- Drives the hollow input shaft of a robot's base reducer from a motor standing beside it.
- Datum: the shaft's flange face, z up. The flange is 90 mm across, with a 62 mm spigot 6 mm high and six M5 threads on a 78 mm circle.
- Mating pinion: module 2, 21 teeth, 96 mm from the shaft's axis, from z = −1 to 15.
- Room: 164 mm across; a cast roof at z = 18.
- Pinion torque: 3.2 N m lasting, 9.5 N m at peak, both ways. Gear speed up to 1,260 rpm.
- Runs in grease. Play in the mesh shows at the welding torch, so the teeth must run true to the spigot.
- Needed: 400 a year.

A centre distance of 96 mm with a 21-tooth pinion of module 2 calls for 75 teeth. The peak tooth force is 9.5 / 0.021 = 450 N. On a 14 mm face that bends the teeth with about 450 / (14 × 2 × 0.43) = 37 MPa, which is little for 42CrMo4.

Accuracy matters more than strength. I start from hollow bar that is already heat treated, turn and drill it, and hob the teeth last, on the finished 62 mm bore. No quench follows that could move them.

Screw heads on top of a 14 mm gear would reach z = 19 and strike the roof. So a recess 112 mm across leaves an 8 mm web under the screws, and the 5 mm heads lie 1 mm below the gear's face. Outside the recess a rim 16.5 mm thick remains under the teeth. The recess has a 2 mm fillet at its foot.

CAD program (CadQuery, mm):

```python
"""J1 gear."""

import math
import cadquery as cq

LEAD_IN = 0.5
CLEARANCE = {2.5: 2.9, 3: 3.4, 4: 4.5, 5: 5.5, 6: 6.6, 8: 9, 10: 11}


def polar(radius, angle, x=0, y=0):
    return x + radius * math.cos(math.radians(angle)), y + radius * math.sin(math.radians(angle))


def ring(diameter, count, start=0):
    return [polar(diameter / 2, start + 360 * k / count) for k in range(count)]


J1_MODULE = 2
J1_GEAR_TEETH = 75
BACKLASH = 0.04  # of the module, on each gear
J1_GEAR_W = 14
J1_GEAR_BORE = 62
J1_GEAR_RECESS = 112
J1_GEAR_FILLET = 2
J1_GEAR_SCREWS = ring(78, 6)
J1_GEAR_SCREW_M = 5
J1_GEAR_GRIP = 8


def teeth_outline(module, teeth):
    """Involute teeth of 20 degrees, the first on +x."""
    pressure, pitch = math.radians(20), module * teeth / 2
    base, root, tip = pitch * math.cos(pressure), pitch - 1.25 * module, pitch + module
    involute = lambda angle: math.tan(angle) - angle
    half = lambda r: math.degrees((math.pi / 2 - BACKLASH) / teeth + involute(pressure) - involute(math.acos(min(base / r, 1))))
    radii = [root + 0.4 * module + (tip - root - 0.4 * module) * k / 5 for k in range(6)]
    foot = half(root) + math.degrees(0.25 * module / root)
    outline = cq.Workplane("XY").moveTo(*polar(root, -foot))
    for a in (360 * k / teeth for k in range(teeth)):
        rising = [polar(r, a - half(r)) for r in radii]
        falling = [polar(r, a + half(r)) for r in reversed(radii)] + [polar(root, a + foot)]
        outline = (
            outline.spline(rising, includeCurrent=True)
            .threePointArc(polar(tip, a), falling[0])
            .spline(falling[1:], includeCurrent=True)
            .threePointArc(polar(root, a + 180 / teeth), polar(root, a + 360 / teeth - foot))
        )
    return outline.close()


recess = (
    cq.Workplane("XY", origin=(0, 0, J1_GEAR_GRIP))
    .circle(J1_GEAR_RECESS / 2)
    .extrude(J1_GEAR_W - J1_GEAR_GRIP)
    .faces("<Z")
    .edges()
    .fillet(J1_GEAR_FILLET)
)

gear = (
    teeth_outline(J1_MODULE, J1_GEAR_TEETH)
    .extrude(J1_GEAR_W)
    .faces(">Z")
    .workplane(origin=(0, 0, 0))
    .hole(J1_GEAR_BORE)
    .faces("<Z")
    .edges(cq.selectors.RadiusNthSelector(0))
    .chamfer(LEAD_IN)
    .cut(recess)
    .faces(">Z")
    .workplane(origin=(0, 0, 0))
    .pushPoints(J1_GEAR_SCREWS)
    .hole(CLEARANCE[J1_GEAR_SCREW_M])
)

result = gear
```
